- Upper half of a cranked post that brings an operator's panel toward the person using it.
- Datum: the knee, where its axis meets that of the lower half.
- Below: a vertical steel tube, 60 mm across and 80 mm front to rear, 3 mm wall, cut at 17.5° at the knee.
- Its axis leans 35° from vertical, toward the operator.
- Above: the flat back of a steel head, 433 mm from the datum along the axis. That face is 30° off square to the axis, which brings it to 25° from vertical, and has a 25 mm cable hole there.
- Six cables, up to 7 mm thick, run inside.
- Load: a 200 N shove on the panel's middle, 590 mm from the knee.
- Indoors, wiped wet.
- Quantity: 40 per year.

I continue the lower half's section, 60 x 80 x 3 mm in S235. With both tubes cut at 17.5° the two ends have the same outline, so the mitre closes all round and can be welded without filler pieces. A bent tube would save that weld, but a tight bend would flatten a section this deep.

The top is sawn at 30° to lie flat on the head. On the centreline the piece is 433 mm long. The two cuts slope opposite ways, so the rear face is about 469 mm and the front one 397 mm.

A sideways shove bends it most at the knee: 200 N x 0.59 m = 118 N m. With a section modulus of 15.0 cm³ that is under 8 MPa. The inside, 54 x 74 mm, takes the six cables easily.

Two saw cuts are the whole job, with the burrs brushed off inside before welding, as the cables bend over the edge at the knee. It is powder coated after welding.

The model, in build123d:

```python
"""Upper post. The origin is at the knee; z runs up the post's own leaning axis, and the operator is toward -y."""

from typing import NamedTuple
from build123d import *

POST = (60, 80)
POST_WALL = 3
POST_LEAN = 35
POST_REACH = 433
HEAD_TILT = 25


class Tube(NamedTuple):
    """Rectangular tube along z from 0, with the slant of its two cuts."""
    w: float
    h: float
    wall: float
    length: float
    bevels: tuple = (0, 0)


POST_UPPER = Tube(*POST, POST_WALL, POST_REACH, (-POST_LEAN / 2, 90 - HEAD_TILT - POST_LEAN))
tube = POST_UPPER

with BuildPart() as cut:
    with BuildSketch(Plane.XY.offset(-tube.h)):
        RectangleRounded(tube.w, tube.h, 2 * tube.wall)
        RectangleRounded(tube.w - 2 * tube.wall, tube.h - 2 * tube.wall, tube.wall, mode=Mode.SUBTRACT)
    extrude(amount=tube.length + 2 * tube.h)
    split(bisect_by=Plane(Rot(tube.bevels[0], 0, 0)), keep=Keep.TOP)
    split(bisect_by=Plane(Pos(0, 0, tube.length) * Rot(tube.bevels[1], 0, 0)), keep=Keep.BOTTOM)

result = cut.part
```
